- One of two arms that join a robot's lid to its hidden hinge; the lid opens 82°.
- Datum: the hinge's axis, lid shut, seen from the side.
- Hinge: a plain bush, 10 mm outside and 10 mm long with its flange.
- Lid frame: M4 threads 142 and 72 mm ahead of the axis, 32 mm above it.
- The fixed rear panel's edge reaches to about 41 mm from the axis, above and ahead of it. The arm must swing round it.
- An actuator pushes up on an M5 shoulder screw 29.1 mm ahead and 24.4 mm below, with 250 N at most. Only one arm has an actuator.
- An M5 screw head, 19.9 mm ahead and 16.7 mm below, meets a fixed stop when the lid is open.
- Someone may push the open lid with 100 N, 442 mm from the axis; both arms share it.
- Outdoors, 200 a year.

Everything the arm meets lies in one plane, so a flat plate does the job: 7.94 mm 6061-T6, laser-cut, then reamed for the bush and tapped. Being flat, the same piece serves left and right. It is tumbled and anodised for outdoor use.

The neck is an arc about the hinge's axis, from 45 to 58 mm radius. Since it turns about its own centre, it keeps about 4 mm off the panel's edge at every angle. A straight arm would cut through that edge. The crank comes closer: with the lid fully open, its side stops less than 1 mm from the rubber lip on that edge, whose lower corner is 24 mm ahead of the axis and 31 mm above it. The lip is soft, and gives if they touch.

A short crank runs from the hinge to the arc's lower end, and holds both M5 threads on one line.

The weakest section is the 11 mm high foot at the rear lid screw. There 50 N × 370 mm = 18.5 N m gives 124 MPa round the 4.5 mm hole, about half of what the alloy bears before it yields.

The model, in build123d:

```python
"""Gooseneck. Its origin is the hinge's axis; it reaches round the rear panel's edge."""

import math
from build123d import *

BOTH = (1, -1)


def polar(radius, angle, centre=(0, 0)):
    return centre[0] + radius * math.cos(math.radians(angle)), centre[1] + radius * math.sin(math.radians(angle))


LINK_PLATE = 7.94
CLEAR = {3: 3.4, 4: 4.5, 5: 5.5, 6: 6.6, 12: 12.3, 16: 16.2, 22: 22.3}
BUSH_D = 10
HINGE = (262, 543)
NECK_R, CRANK_R, LID_STOP_R, CRANK_ANGLE = (45, 58), 38, 26, 220
NECK_SCREWS = [(120, 575), (190, 575)]


def bore(points, d, start, end, plane=Plane.XY, mode=Mode.SUBTRACT):
    """Round holes at points of a plane, between two distances from it."""
    with Locations(*[Location(plane) * Pos(u, v, (start + end) / 2) for u, v in points]):
        Cylinder(d / 2, abs(end - start), mode=mode)


CENTRE = [(0, 0)]


def link(a, radius_a, b, radius_b):
    """Two circles and the tangents between them."""
    heading = math.degrees(math.atan2(b[1] - a[1], b[0] - a[0]))
    spread = math.degrees(math.acos((radius_a - radius_b) / math.dist(a, b)))
    a1, a2, b1, b2 = (polar(r, heading + s * spread, c) for c, r in ((a, radius_a), (b, radius_b)) for s in BOTH)
    with BuildSketch() as outline:
        with BuildLine():
            ThreePointArc(a1, polar(radius_a, heading + 180, a), a2)
            Line(a2, b2)
            ThreePointArc(b2, polar(radius_b, heading, b), b1)
            Line(b1, a1)
        make_face()
    return outline.sketch


def seen_from(centre, points):
    return [(u - centre[0], v - centre[1]) for u, v in points]


CRANK_HOLES = [polar(radius, CRANK_ANGLE) for radius in (CRANK_R, LID_STOP_R)]

screws = seen_from(HINGE, NECK_SCREWS)
middle, half, foot = sum(NECK_R) / 2, (NECK_R[1] - NECK_R[0]) / 2, screws[0][1]
top = 180 - math.degrees(math.asin(foot / middle))
with BuildPart() as neck:
    with BuildSketch():
        SlotArc(Edge.make_circle(middle, start_angle=top + 3, end_angle=CRANK_ANGLE), 2 * half)
        add(link((0, 0), 9, polar(middle - 2, CRANK_ANGLE), 6))
        add(link(screws[0], 5.5, (-middle + 4, foot), 5.5))
    extrude(amount=LINK_PLATE)
    bore(CENTRE, BUSH_D, 0, LINK_PLATE)
    bore(CRANK_HOLES, 5, 0, LINK_PLATE)
    bore(screws, CLEAR[4], 0, LINK_PLATE)

result = neck.part
```
